- Carries the motor controller under a stabilised camera, and closes the camera cage from below.
- Datum: the cage's underside, its front face (x 0, back positive) and its free side (y 0).
- The cage is 33.5 × 68.5 mm. It takes countersunk thread-forming screws, 2.2 × 16, from below at x, y = 3.4, 3.2; 3.4, 65.6; and 30.5, 65.6.
- A lip and two tongues under the cage locate the tray. The lip is 1.5 mm deep, at x 0 to 3 and y 5.85 to 60.75. The tongues, one over each servo plug, are 7.8 wide and 3.1 deep, at y 63.2 to 65.
- The camera is 60 mm wide, at y 2.9 to 62.9, and stands on the tray's ends, level with the datum.
- Controller: 50 × 50 × 1.6 mm, with holes 44 mm square. Sockets stand 4.8 mm above it, clipped leads 1 below.
- Plugs: micro-USB at the front (overmould 10.6 × 8.5); power at the rear; sensor at the free side; two three-pin servo plugs, 7.8 × 2.6 with bevelled lower edges, at the far side. Those two must not go in upside down.
- Everything swings ±55° about an axis at x 18.5, 18.4 mm above the datum. A flat arm passes 42.5 mm behind that axis.
- The product is laid down on this part. 50 a year.

The swing limits the depth. Stacked up, floor, board posts, board and sockets need 10.4 mm. I make the tray 11.6, which puts its lower rear edge 40.2 mm from the axis and leaves 2.3 mm to the arm.

The board sets the length: 50 mm, a quarter millimetre of play at each end and 2 mm walls make 54.5. It stands on four posts 2.4 mm high, with melted-in M2 inserts, since ABS threads wouldn't last through repairs.

Each servo plug lies in a trough with the plug's own bevels, which a tongue of the cage shuts 0.3 mm above the plug. Upside down the plug would ride up 0.7 mm on the bevels, so it fits only the right way up. A bay bares the plugs' ends for the fingers. The USB notch is 11.5 mm wide and open to the rim, so the board drops in with its port. At the rear a keyhole passes the power plug through its wide end, and its narrow end holds back a collar on the lead.

It is an ABS filament print, floor down, with supports only under the roofs of the plug openings. Three long screws from below hold it to the cage.

The part in FreeCAD (millimetres):

```python
"""Board tray. Its underside is z = 0; the cage's underside, the brief's datum, is z = 11.6."""

import FreeCAD as App
import Part
from FreeCAD import Vector
import math

PLAY = 0.3  # between a printed pocket and what lies in it
M2_CLEAR = 2.4
INSERT_D = 3
TAPPING_HEAD = 3.8
CAMERA_W = 60
TRAY_X0, TRAY_X1, TRAY_H, TRAY_FLOOR, TRAY_WALL, TRAY_END = -9, 45.5, 11.6, 1.6, 2, 5.7
CAGE_W = 68.5
CAGE_NEAR = 2.6
CAMERA_Y = CAGE_NEAR + PLAY
TRAY_SCREWS = [(3.4, 3.2), (3.4, 65.6), (30.5, 65.6)]
TRAY_SCREW_SUNK = 0.6
BOARD_T = 1.6
BOARD_SIDE = 50
BOARD_PITCH = 44
BOARD_Z = 4
BOARD_X, BOARD_Y = (TRAY_X0 + TRAY_X1) / 2, TRAY_END + PLAY + BOARD_SIDE / 2
BOARD_HOLES = [(a * BOARD_PITCH / 2, b * BOARD_PITCH / 2) for a in (-1, 1) for b in (-1, 1)]
MOTOR_HEADERS = [(-6.75, 20.5), (3.25, 20.5)]  # pitch, roll
USB_Y = -10
USB_PLUG_W, USB_PLUG_H, USB_RISE = 10.6, 8.5, 1.2  # Micro-USB: the largest overmould, and its middle above the board
SERVO_PLUG_W = 7.8
SERVO_BEVEL = 1
TRAY_FAR, PLUG_BAY_Y, PLUG_BAY_W, LINK_POCKET = CAMERA_Y + CAMERA_W - 2, 65, 20, (18, 30, 2)
POWER_HOLE_Y, POWER_HOLE_Z, LINK_SLOT = 31, 8.4, (19, 37, 5, 9)


def block(x0, x1, y0, y1, z0, z1):
    """A box between three pairs of faces."""
    return Part.makeBox(x1 - x0, y1 - y0, z1 - z0, Vector(x0, y0, z0))


def window(x0, x1, y0, y1, z0, z1, radius):
    """A box along x with a rounded rectangle for its section."""
    opening = block(x0, x1, y0, y1, z0, z1)
    return opening.makeFillet(radius, [e for e in opening.Edges if e.BoundBox.XLength > 1])


def servo_outline(x, y, z, play):
    """Across a servo plug that lies on z, with its middle at x; its keying bevels point down."""
    half, top = SERVO_PLUG_W / 2 + play, TRAY_H
    points = [(SERVO_BEVEL - half, -play), (half - SERVO_BEVEL, -play), (half, SERVO_BEVEL - play), (half, top), (-half, top), (-half, SERVO_BEVEL - play)]
    return Part.Face(Part.makePolygon([Vector(x + a, y, z + b) for a, b in points + points[:1]]))


board_top = BOARD_Z + BOARD_T
tray = block(TRAY_X0, TRAY_X1, 0, CAGE_W, 0, TRAY_H)
tray = tray.makeFillet(1, [e for e in tray.Edges if e.BoundBox.ZLength > 1])
tray = tray.makeChamfer(0.3, [e for e in tray.Edges if abs(e.CenterOfMass.z) < 1e-4])
tray = tray.cut(block(TRAY_X0 + TRAY_WALL, TRAY_X1 - TRAY_WALL, TRAY_END, TRAY_FAR, TRAY_FLOOR, TRAY_H))

posts = [(BOARD_X + x, BOARD_Y + y) for x, y in BOARD_HOLES]
tray = tray.multiFuse([block(x - 3.5, x + 3.5, y - 3.5, y + 3.5, TRAY_FLOOR, BOARD_Z) for x, y in posts]).removeSplitter()  # board posts
for x, y in posts:
    tray = tray.cut(Part.makeCylinder(INSERT_D / 2, BOARD_Z, Vector(x, y, 0)))

tray = tray.cut(block(*LINK_SLOT[:2], 0, TRAY_END, *LINK_SLOT[2:]))  # for the sensor's plug
tray = tray.cut(block(*LINK_POCKET, TRAY_END, LINK_SLOT[2], TRAY_H))  # it is plugged in above the tray, and sinks in here with the board

plugs = [BOARD_X + x for x, y in MOTOR_HEADERS]
for x in plugs:  # a trough for each motor plug, which takes it only the right way up
    tray = tray.cut(servo_outline(x, CAGE_W, board_top, PLAY / 2).extrude(Vector(0, TRAY_FAR - CAGE_W, 0)))
tray = tray.cut(block((sum(plugs) - PLUG_BAY_W) / 2, (sum(plugs) + PLUG_BAY_W) / 2, PLUG_BAY_Y, CAGE_W, 0, TRAY_H))  # bares the plugs' ends for the fingers

# notch for a micro USB plug; the port's flange drops into it with the board
usb_y, usb_z = BOARD_Y + USB_Y, board_top + USB_RISE - USB_PLUG_H / 2 - PLAY
usb_half = (USB_PLUG_W + 3 * PLAY) / 2
tray = tray.cut(window(TRAY_X0, TRAY_X0 + TRAY_WALL, usb_y - usb_half, usb_y + usb_half, usb_z, usb_z + TRAY_H, 1.5))

# keyhole: the power plug passes its wide end, and the lead's collar stops behind the narrow one
tray = tray.cut(window(TRAY_X1 - TRAY_WALL, TRAY_X1, POWER_HOLE_Y + 3, POWER_HOLE_Y + 9.6, board_top - 0.4, TRAY_H - 1.4, 0.5))
tray = tray.cut(window(TRAY_X1 - TRAY_WALL, TRAY_X1, POWER_HOLE_Y - 1.8, POWER_HOLE_Y + 6, POWER_HOLE_Z - 0.9, POWER_HOLE_Z + 0.9, 0.8))

hole_r, head_r = M2_CLEAR / 2, TAPPING_HEAD / 2 + 0.1
sink = (head_r - hole_r) / math.tan(math.radians(90 / 2))
for x, y in TRAY_SCREWS:
    tray = tray.cut(Part.makeCylinder(hole_r, TRAY_H, Vector(x, y, 0)))
    tray = tray.cut(Part.makeCylinder(head_r, TRAY_SCREW_SUNK, Vector(x, y, 0)))
    tray = tray.cut(Part.makeCone(head_r, hole_r, sink, Vector(x, y, TRAY_SCREW_SUNK)))

result = tray.removeSplitter()
Part.show(result)
```
